The outer length of a drone's folding arm carries one motor and hides its leads. All distances are from the fold joint's face.
- Inner end: held in a 50.2 mm bore, from 2 to 103 mm, with M4 cross bolts level with the axis at 28 and 58 mm.
- Outer end: clamped under a mount with a half-round seat of 50 mm diameter, from 475 to 591 mm. A 5 mm dowel enters from above at 563 mm, to set the angle.
- Leads leave upward at 523 mm, through a 24 mm opening in the mount. A rubber liner, 24 mm outside, runs through this opening and the tube's wall. At the inner end, the leads pass through a rubber bush pressed into the tube.
- Inside, the leads lie in waves and need a 45 mm bore.
- Load: 440 N upward, 685 mm from the joint.
- Low mass matters, since the arm is lifted by hand.
- Rain and dust; 600 a year.

Bending is greatest where the tube leaves the sleeve: 440 N × (0.685 - 0.103) m = 256 N m. A 50 mm tube with a 1.2 mm wall has a section modulus of 2,190 mm³, so the stress is 117 MPa. In 7075-T6 that leaves ample margin, and the thin wall keeps the arm light and its bore at 47.6 mm. Carbon would be lighter still, but this tube needs only a saw and a drilling jig.

It is 589 mm long, from 2 to 591 mm.

- The 4.3 mm cross holes go through the sides, level with the axis, where bending stress is lowest.
- The 24 mm lead hole has to be in the top. It lies under the mount, where the moment has fallen to 71 N m.
- A 5.1 mm hole near the end takes the dowel.

Paint protects the outside. It leaves the bore bare, and rain can get in at the open ends, where 7075-T6 pits. So each tube must be conversion-coated inside and out after drilling, before it is painted.

The model, in OpenSCAD:

```openscad
// Outer tube. x runs outward from the drone's centre, so the fold joint's face is at x = 615 (FOLD_R); z is up from the tube's axis.
//
// LEAD_HOLE_X and POD_DOWEL_X count from the motor's axis, at x = 1300 (MOTOR_R).

$fn = 96;

FOLD_R = 615;
MOTOR_R = 1300;
TUBE_D = 50;
OUTER_WALL = 1.2;
TUBE_END = 1206;
CROSS_HOLE = 4.3;
TUBE_GAP = 2;  // from each tube's end to the joint face
DOWEL_D = 5;
CROSS_BOLT_X = [28, 58];
LEAD_HOLE_X = -162;
LEAD_HOLE_D = 24;
POD_DOWEL_X = -122;
UP = [0, 0, 0];
OUT = [0, 90, 0];
LEFT = [-90, 0, 0];

// A cylinder from the given place, turned from z to the given way.
module rod(d, length, along, at) {
    translate(at)
        rotate(along)
            cylinder(d = d, h = length);
}

difference() {
    rod(TUBE_D, TUBE_END - FOLD_R - TUBE_GAP, OUT, [FOLD_R + TUBE_GAP, 0, 0]);
    rod(TUBE_D - 2 * OUTER_WALL, MOTOR_R, OUT, [0, 0, 0]);
    for (x = CROSS_BOLT_X)
        rod(CROSS_HOLE, TUBE_D + 2, LEFT, [FOLD_R + x, -TUBE_D / 2 - 1, 0]);
    rod(DOWEL_D + 0.1, TUBE_D, UP, [MOTOR_R + POD_DOWEL_X, 0, 0]);
    rod(LEAD_HOLE_D, TUBE_D, UP, [MOTOR_R + LEAD_HOLE_X, 0, 0]);
}
```
